At one end of a roller conveyor, a height-adjustable plate carries the bearing of the drive shaft. The conveyor's welded frame needs a firm face to hold that plate. x is measured from the shaft's axis, z from the floor.

- Frame: a leg's side face at x = 40 and a cross tube's top at z = 205, both of steel. The new face must be flush with their fronts.
- Adjustable plate: 15 mm thick, from x = -47 to 47, with vertical slots for six M8 × 30 screws at x = ±20 and z = 235, 290 and 330. Washers are 4 mm thick.
- The bearing is at z = 465; keep below z = 400.
- Belt pull at the bearing: up to 1.2 kN, sideways.
- No access from behind for nuts; 40 a year.

With no room for nuts, the screws need threads in the piece itself. After 15 mm of plate and 4 mm of washer, 11 mm of screw is left, so I use 12 mm S235.

The tab is a laser-cut rectangle, 87 × 150 mm, from x = -47 to 40 and z = 205 to 355. One long edge meets the leg and the lower edge meets the cross tube. Welding it along both fixes it in two directions. Its free edge lines up with the adjustable plate's.

The six holes are tapped M8. The belt's 1.2 kN acts 180 mm above the screws' centre, and the worst screw must resist about 1.1 kN of sliding. A tightened M8 holds roughly twice that by friction.

The model, in build123d:

```python
"""Tension tab, drawn lying flat: x is measured from the shaft's axis, y is the height above the floor (the brief's z), and the front face is at z = 12."""

from build123d import *

X, Y, Z = Vector(1, 0, 0), Vector(0, 1, 0), Vector(0, 0, 1)
BASE = (Align.CENTER, Align.CENTER, Align.MIN)


def grid(across, along, x=0, y=0):
    """The four corners of a rectangle about x, y."""
    return [(x + a * across / 2, y + b * along / 2) for a, b in ((-1, -1), (1, -1), (1, 1), (-1, 1))]


FRAME_TUBE = (70, 70, 3)
T = FRAME_TUBE[0]
ROLLER_LEGS_X = (4890, 5380)
ROLLER_LEG_Z = 135
LINE_X = 5305
TENSION_TAB = (87, 150, 12)
TENSION_SCREWS = [(x, z) for x in (-20, 20) for z in (235, 290, 330)]


def at(point, up=Z, along=None):
    """A place whose z points up and whose x points along."""
    if along is None:
        along = Y if abs(up.X) > 0.9 else X
    return Plane(Vector(point), along, up).location


def slab(corners, thickness, radius=0, plane=Plane.XY, mode=Mode.ADD):
    with BuildSketch(plane) as outline:
        Polygon(*corners, align=None)
        if radius:
            fillet(outline.vertices(), radius)
    extrude(outline.sketch, amount=thickness, dir=plane.z_dir, mode=mode)


def plate(length, width, thickness, radius=0, x=0, y=0):
    slab(grid(length, width, x, y), thickness, radius)


def boss(d, length, points=((0, 0, 0),), way=Z, mode=Mode.ADD):
    with Locations(*[at(p, way) for p in points]):
        Cylinder(d / 2, length, align=BASE, mode=mode)


def holes(d, points=((0, 0, 0),), way=Z, depth=500):
    boss(d, depth, points, way, Mode.SUBTRACT)


with BuildPart() as tab:
    plate(*TENSION_TAB, 0, ROLLER_LEGS_X[1] - T / 2 - LINE_X - TENSION_TAB[0] / 2, ROLLER_LEG_Z + T + TENSION_TAB[1] / 2)
    holes(8, TENSION_SCREWS)

result = tab.part
```
